- Drives three planets from a motor-side hub, as the first gear of a 5:1 reducer with a 96-tooth ring.
- Datum: the hub's front face; plus is toward the output.
- Planets: 36 teeth, left-hand, normal module 0.5, 20 degrees, helix 12 degrees, 14.5 wide, centred at +8.25, axes at radius 15.335.
- Hub: bore 10.5 JS5, 20.5 deep, outside 17 mm at the front. A ball bearing sits on it from −16, and that seat must not swell.
- Room ahead: 21 mm across, up to +17.5.
- Torque: 12.4 N m rated, 37 N m in a stop, with 430 N of thrust at rated load.
- Play in the planet mesh: 0.02 mm, half from this gear.
- Flanks cannot be ground after hardening. 1,500 a year.

Ratio and ring give 96 / (5 − 1) = 24 teeth, right-hand against left-hand planets. The face is 16.5 mm, so it overlaps the planets by 1 mm at each end and small axial errors cost no contact.

The gear is hobbed in 16MnCr5, carburised and tumbled. Each tooth is thinned by 0.01 mm, since the flanks stay as the furnace leaves them; only the shank is ground.

A key would weaken so small a shank, so it is a plain press fit, 0.035 mm oversize. That gives about 210 MPa over 13.5 mm of length and holds 50 N m at a friction of 0.1, against 37. The shank ends at 15.5 mm, half a millimetre before the bearing seat.

At 10.5 mm it is also thinner than the 11.0 mm root circle, so the hob runs out over it freely. A 1 mm relief lets the grinding wheel reach the shoulder.

The model, in CadQuery:

```python
"""Sun pinion."""

import math
import cadquery as cq

EDGE = 0.3  # broken edge
RELIEF_W = 1
RELIEF_DEPTH = 0.2
MODULE, PRESSURE_ANGLE, HELIX = 0.5, 20, 12  # in the normal section
SUN_TEETH = 24
SUN_HAND = 1
THINNING = 0.01
ADDENDUM, DEDENDUM, ROOT_ROUND = MODULE, 1.25 * MODULE, 0.4 * MODULE
FACE_MODULE = MODULE / math.cos(math.radians(HELIX))
FACE_ANGLE = math.atan(math.tan(math.radians(PRESSURE_ANGLE)) / math.cos(math.radians(HELIX)))
SUN_D = SUN_TEETH * FACE_MODULE
SUN_W = 16.5
SUN_SHANK_L, SUN_PRESS = 15.5, 0.035  # holds 50 N m; it ends short of the bearing seat, which it would swell
SUN_TAPER_L, SUN_TIP_D = 1, 10  # lead-in
HUB_SUN_BORE = 10.5
SUN_OUTSIDE = [
    (SUN_D + 2 * ADDENDUM, SUN_W), (SUN_D + 2 * ADDENDUM, 0),
    (HUB_SUN_BORE - 2 * RELIEF_DEPTH, 0), (HUB_SUN_BORE - 2 * RELIEF_DEPTH, -RELIEF_W),
    (HUB_SUN_BORE + SUN_PRESS, -RELIEF_W), (HUB_SUN_BORE + SUN_PRESS, SUN_TAPER_L - SUN_SHANK_L),
    (SUN_TIP_D, -SUN_SHANK_L)]


def polar(radius, angle):
    return radius * math.cos(math.radians(angle)), radius * math.sin(math.radians(angle))


def twist(teeth, hand, length):
    """Degrees that a helical gear's section turns over a length."""
    return hand * math.degrees(2 * length * math.tan(math.radians(HELIX)) / (teeth * FACE_MODULE))


def half_tooth(teeth, radius, thinning):
    """Degrees from the middle of an involute tooth to its flank."""
    pressure = math.acos(min(1, teeth * FACE_MODULE / 2 * math.cos(FACE_ANGLE) / radius))
    return math.degrees((math.pi / 2 - thinning / FACE_MODULE) / teeth + math.tan(FACE_ANGLE) - FACE_ANGLE - math.tan(pressure) + pressure)


def gear_section(plane, teeth, root, foot, tip, thinning):
    """Involute teeth between the radii foot and tip, rounded down to root, with a tooth on +x."""
    step, middle = 360 / teeth, (foot + tip) / 2
    at_foot, at_middle, at_tip = (half_tooth(teeth, r, thinning) for r in (foot, middle, tip))
    section = plane.moveTo(*polar(foot, -at_foot))
    for k in range(teeth):
        angle = step * k
        section = (
            section
            .threePointArc(polar(middle, angle - at_middle), polar(tip, angle - at_tip))
            .threePointArc(polar(tip, angle), polar(tip, angle + at_tip))
            .threePointArc(polar(middle, angle + at_middle), polar(foot, angle + at_foot))
            .threePointArc(polar(root, angle + step / 2), polar(foot, angle + step - at_foot))
        )
    return section.close()


def tooth_gaps(teeth, hand, width):
    """What the hob takes out of a blank that stands on z = 0; it overruns both ends a little."""
    pitch, run = teeth * FACE_MODULE / 2, width + EDGE
    start = cq.Workplane("XY").transformed(
        rotate=(0, 0, twist(teeth, hand, -EDGE / 2)), offset=(0, 0, -EDGE / 2))
    return (
        gear_section(start, teeth, pitch - DEDENDUM, pitch - DEDENDUM + ROOT_ROUND, pitch + DEDENDUM, THINNING)
        .moveTo(0, 0)
        .circle(pitch + 4 * MODULE)
        .twistExtrude(run, twist(teeth, hand, run), combine=False)
    )


sun = (
    cq.Workplane("XZ")
    .polyline([(0, SUN_W)] + [(d / 2, z) for d, z in SUN_OUTSIDE] + [(0, -SUN_SHANK_L)])
    .close()
    .revolve(360, (0, 0, 0), (0, 1, 0))
    .faces(">Z").edges("%CIRCLE").chamfer(EDGE)
    .cut(tooth_gaps(SUN_TEETH, SUN_HAND, SUN_W))
)

result = sun
```
